- Stiff carrier for the 96 wells of a disposable PCR plate; 2,000,000 a year.
- Datum: centre of the top face, Z up. Well centres: 9.00 mm grid, X ±49.5, Y ±31.5.
- Polypropylene wells are moulded later through 6.3 mm holes, with 7 mm rims on top. They don't bond, and must resist turning and a 25 N upward pull. Their tool shuts on both faces round each hole.
- Sealing film lies at Z +0.5; stay below it.
- Cycler block face: Z -9.2; stay clear.
- Nest: 128 × 88 mm, with a 45° key taking 8 mm off each edge at +X +Y. One way round only.
- Handler fingers, 3 mm wide, reach Z -4 at X ±40 on long sides and Y ±32.5 on short; opposite faces close to 122 × 82 mm.
- Hand lift from below the long sides: up to 80 N.
- 105 °C in use; one autoclave cycle at 121 °C.
- Tools have no slides.

The grid must hold its pitch at 105 °C, so the frame is polycarbonate, injection moulded with 1.3 mm walls from one central gate. The gate sits in a 0.4 mm dimple, so its mark stays below the top face.

Since the wells don't bond, each hole has four pockets underneath, 7 mm across and 0.4 mm deep. Polypropylene lugs filling them bear on about 3.7 mm², or 7 MPa at 25 N. The 1.5 mm teeth between the pockets stop rotation and keep the narrow webs at full thickness.

The skirt is 7 mm tall, 2.2 mm clear of the block. A flange widens its lower edge to 2.2 mm for lifting and brings the outline to 126 × 86 mm. The cut corner passes the nest's key; the three rounded ones don't.

Eight notches, 4 mm wide at the top and 4.7 mm deep, take the fingers. They break through the skirt, so the tool halves meet on 3° faces without slides. Holes and pockets widen downwards for release.

The part in FreeCAD (millimetres):

```python
"""Frame. Origin: the middle of the deck's top face."""

import FreeCAD as App
import Part
from FreeCAD import Vector
from math import radians, sqrt, tan

PITCH = 9
COLUMNS, ROWS = 12, 8
PLATE_L, PLATE_W = 126, 86      # over the foot flange
DECK_R = 1.5                    # corners of the deck
KEY = 6.5                       # corner cut off at A12, before rounding
WALL = 1.3                      # deck and skirt
SKIRT_H = 7
DRAFT = 3                       # steel shuts on steel at this angle in the notches
EDGE_R = 0.5                    # top edge
ROOT_R, INNER_R = 0.4, 1        # under the deck, and inside the skirt's corners
FOOT_OUT, FOOT_H = 1.3, 1       # foot flange, beyond the deck
FOOT_R = 0.4
NOTCH_W, NOTCH_H, NOTCH_IN = 4, 4.7, 1.8    # for a plate handler; at the top face
NOTCH_X, NOTCH_Y = 40, 32.5
NOTCH_R = 0.4
DIMPLE_D, DIMPLE_H = 3.4, 0.4   # sinks the gate
DIMPLE_SLOPE = 45
GATE_D, MARK_H = 1.4, 0.1       # a hot gate breaks off this far from its dimple's floor
SEAT_D, SEAT_DRAFT = 6.3, 1
POCKET_D, POCKET_H = 7, 0.4
TOOTH_W, POCKET_DRAFT = 1.5, 3
DECK_L, DECK_W = PLATE_L - 2 * FOOT_OUT, PLATE_W - 2 * FOOT_OUT
FLARE = SKIRT_H * tan(radians(DRAFT))
WELL_PLACES = [((c - (COLUMNS - 1) / 2) * PITCH, ((ROWS - 1) / 2 - r) * PITCH)
               for r in range(ROWS) for c in range(COLUMNS)]    # A1, A2 ... H12


def slope(degrees):
    return tan(radians(degrees))


def outline(grow, corner_r, z):
    """The deck's outline, grown all round, with rounded corners."""
    # Centres of the corner arcs
    inset = grow - corner_r
    x, y = DECK_L / 2 + inset, DECK_W / 2 + inset
    key = KEY + inset * (2 - sqrt(2))
    corners = [(x, -y, 270, 360), (x, y - key, 0, 45), (x - key, y, 45, 90),
               (-x, y, 90, 180), (-x, -y, 180, 270)]
    arcs = [Part.makeCircle(corner_r, Vector(cx, cy, z), Vector(0, 0, 1), start, end)
            for cx, cy, start, end in corners]
    edges = []
    for arc, following in zip(arcs, arcs[1:] + arcs[:1]):
        edges += [arc, Part.makeLine(arc.Vertexes[-1].Point, following.Vertexes[0].Point)]
    return Part.Wire(edges)


def make_block(grow, corner_r, height):
    """A drafted block on the outline, standing on the foot's plane."""
    shrink = height * slope(DRAFT)
    return Part.makeLoft([outline(grow, corner_r, -SKIRT_H),
                          outline(grow - shrink, corner_r - shrink, height - SKIRT_H)], True, True)


def edges_at(shape, z):
    """The level edges at height z."""
    return [e for e in shape.Edges if abs(e.CenterOfMass.z - z) < 1e-3]


def make_hollow():
    """The room under the deck."""
    hollow = make_block(FLARE - WALL, INNER_R, SKIRT_H - WALL)
    hollow = hollow.makeFillet(ROOT_R, edges_at(hollow, -WALL))
    # A pad under the gate dimple keeps the wall even
    pad_r = DIMPLE_D / 2 + WALL * slope(DIMPLE_SLOPE / 2)
    pad = Part.makeCone(pad_r - DIMPLE_H * slope(DIMPLE_SLOPE), pad_r, DIMPLE_H,
                        Vector(0, 0, -WALL - DIMPLE_H))
    return hollow.cut(pad)


def make_notches():
    """The room of the eight notches, two in each side."""
    places = [(x, y, NOTCH_W, 2 * NOTCH_IN)
              for x in (-NOTCH_X, NOTCH_X) for y in (-DECK_W / 2, DECK_W / 2)]
    places += [(x, y, 2 * NOTCH_IN, NOTCH_W)
               for x in (-DECK_L / 2, DECK_L / 2) for y in (-NOTCH_Y, NOTCH_Y)]
    notches = []
    for x, y, length, width in places:
        sections = []
        for z in (0, -NOTCH_H):
            dx = length / 2 + z * slope(DRAFT)
            dy = width / 2 + z * slope(DRAFT)
            sections.append(Part.makePolygon([
                Vector(x - dx, y - dy, z), Vector(x + dx, y - dy, z),
                Vector(x + dx, y + dy, z), Vector(x - dx, y + dy, z),
                Vector(x - dx, y - dy, z)]))
        notch = Part.makeLoft(sections, True, True)
        notches.append(notch.makeFillet(
            NOTCH_R, [e for e in notch.Edges if e.CenterOfMass.z < -NOTCH_R]))
    return Part.makeCompound(notches)


def make_quarters(d):
    """A disc in the deck's underside, less the teeth: the room of the four pockets."""
    shrink = POCKET_H * slope(POCKET_DRAFT)
    disc = Part.makeCone(d / 2, d / 2 - shrink, POCKET_H, Vector(0, 0, -WALL))
    low, high = TOOTH_W / 2, TOOTH_W / 2 + shrink
    profile = Part.makePolygon([
        Vector(-low, -PITCH / 2, -WALL), Vector(low, -PITCH / 2, -WALL),
        Vector(high, -PITCH / 2, POCKET_H - WALL), Vector(-high, -PITCH / 2, POCKET_H - WALL),
        Vector(-low, -PITCH / 2, -WALL)])
    teeth = Part.Face(profile).extrude(Vector(0, PITCH, 0))
    return disc.cut(teeth).cut(teeth.rotated(Vector(0, 0, 0), Vector(0, 0, 1), 90))


def make_seats():
    """The room of the 96 holes in the deck, wider below, with their pockets."""
    seat = Part.makeCone(SEAT_D / 2 + WALL * slope(SEAT_DRAFT), SEAT_D / 2, WALL,
                         Vector(0, 0, -WALL))
    seat = seat.fuse(make_quarters(POCKET_D)).removeSplitter()
    return Part.makeCompound([seat.translated(Vector(x, y, 0)) for x, y in WELL_PLACES])


def make_outside():
    """The frame, solid, with its notches."""
    # Deck and skirt
    outside = make_block(FLARE, DECK_R + FLARE, SKIRT_H)
    outside = outside.makeFillet(EDGE_R, edges_at(outside, 0))
    # Foot flange
    foot = make_block(FOOT_OUT, DECK_R + FOOT_OUT, FOOT_H)
    outside = outside.fuse(foot).removeSplitter()
    outside = outside.makeFillet(FOOT_R, edges_at(outside, FOOT_H - SKIRT_H))
    # Dimple with the gate mark in it
    dimple = Part.makeCone(DIMPLE_D / 2 - DIMPLE_H * slope(DIMPLE_SLOPE), DIMPLE_D / 2, DIMPLE_H,
                           Vector(0, 0, -DIMPLE_H))
    mark = Part.makeCone(GATE_D / 2 + MARK_H * slope(DIMPLE_SLOPE), GATE_D / 2, MARK_H,
                         Vector(0, 0, -DIMPLE_H))
    outside = outside.cut(dimple).fuse(mark).removeSplitter()
    return outside.cut(make_notches())


frame = make_outside().cut(make_hollow()).cut(make_seats())

result = frame
Part.show(result)
```
